A field robot's rear axle rocks on a fixed 16 mm pin, and one block at each end holds that pin. Two a year, both the same.

The pin's axis lies 40 mm above the frame. One block stands across two 20 mm rails whose centres are 60 mm apart. The other stands along a single crosswise rail, 20 mm wide. Both are held by M5 screws in the rails' slots, 30 mm either side of the pin. The pin may neither turn nor creep in the block. On the inner side, a plastic bush flange 26 mm across rubs on the block's face.

Reckon with 1,300 N upwards and 150 N sideways at the pin in each block, in mud. Both bores must come out at the same height above the frame.

One shape has to stand on both kinds of support. So the foot is 80 mm wide, out to the outer edges of the two rails, and the block is 19.05 mm thick, which fits on the single 20 mm rail.

Stress doesn't size it: each screw holds half of the 1,300 N, and the 150 N sideways, 40 mm above the frame, adds 150 x 40 / 60 = 100 N to one of them. That screw sits 15 mm outside the upright, and 750 x 15 = 11,250 N mm on 19 x 14.5² / 6 = 666 mm³ is only 17 MPa. The upright is 30 mm wide because it must back the whole 26 mm flange, and that leaves 7 mm round the bore. An M6 set screw goes through the top wall to hold the pin.

The outline is laser-cut from 6061 plate with stock left on the foot. The foot is then milled, and the bore made with the foot against the vice's fixed jaw, so that both blocks share one height. The foot is 14.5 mm high, and 6 mm fillets lead into the upright. Anodising protects it.

The model, in CadQuery:

```python
"""Pivot block. The pin's axis is z, and the foot lies towards -y."""

import cadquery as cq

THICK_PLATE = 9.53
CLEAR = {3: 3.4, 4: 4.5, 5: 5.5, 6: 6.6, 8: 9}
LEAD_IN = 0.5
SIDES = (1, -1)
RAIL = 20
WHEEL_D = 160
MUD_OVER = 22.5
ARM_H = 24
SPINDLE_Z = WHEEL_D + MUD_OVER + ARM_H
SHOULDER_TOP = 10.5
HOUSING_Z = SPINDLE_Z + SHOULDER_TOP
HOUSING_FLANGE = (72, 12, 19)
BEAM_TOP = HOUSING_Z + HOUSING_FLANGE[1]
KEEL_X = 30
PIVOT_Z = 250
PIVOT_D = 16
PIVOT_R = 15
BLOCK_T = 19.05
BLOCK_W = 80
BLOCK_FOOT = 14.5
FRAME_Z = BEAM_TOP - 2 * THICK_PLATE - RAIL
KEEL_TOP = FRAME_Z + RAIL


def drill(body, y, points, d, depth):
    """Holes towards -y from the height y, midway through the block's thickness."""
    holes = (
        cq.Workplane("XZ", origin=(0, y, BLOCK_T / 2))
        .pushPoints(points)
        .circle(d / 2)
        .extrude(depth)
    )
    return body.cut(holes)


high = PIVOT_Z - KEEL_TOP
foot_top = BLOCK_FOOT - high

part = (
    cq.Workplane("XY")
    .moveTo(PIVOT_R, 0)
    .threePointArc((0, PIVOT_R), (-PIVOT_R, 0))
    .lineTo(-PIVOT_R, foot_top)
    .lineTo(-BLOCK_W / 2, foot_top)
    .lineTo(-BLOCK_W / 2, -high)
    .lineTo(BLOCK_W / 2, -high)
    .lineTo(BLOCK_W / 2, foot_top)
    .lineTo(PIVOT_R, foot_top)
    .close()
    .extrude(BLOCK_T)
)
part = (
    part.edges("|Z")
    .edges(cq.selectors.BoxSelector((-PIVOT_R - 1, foot_top - 1, 0), (PIVOT_R + 1, foot_top + 1, BLOCK_T)))
    .fillet(6)
)
part = (
    part.faces(">Z")
    .workplane(origin=(0, 0, BLOCK_T))
    .cskHole(PIVOT_D, PIVOT_D + 2 * LEAD_IN, 90)
)
part = drill(part, foot_top, [(a * KEEL_X, 0) for a in SIDES], CLEAR[5], BLOCK_FOOT)
part = drill(part, PIVOT_R, [(0, 0)], 6, PIVOT_R)

result = part
```
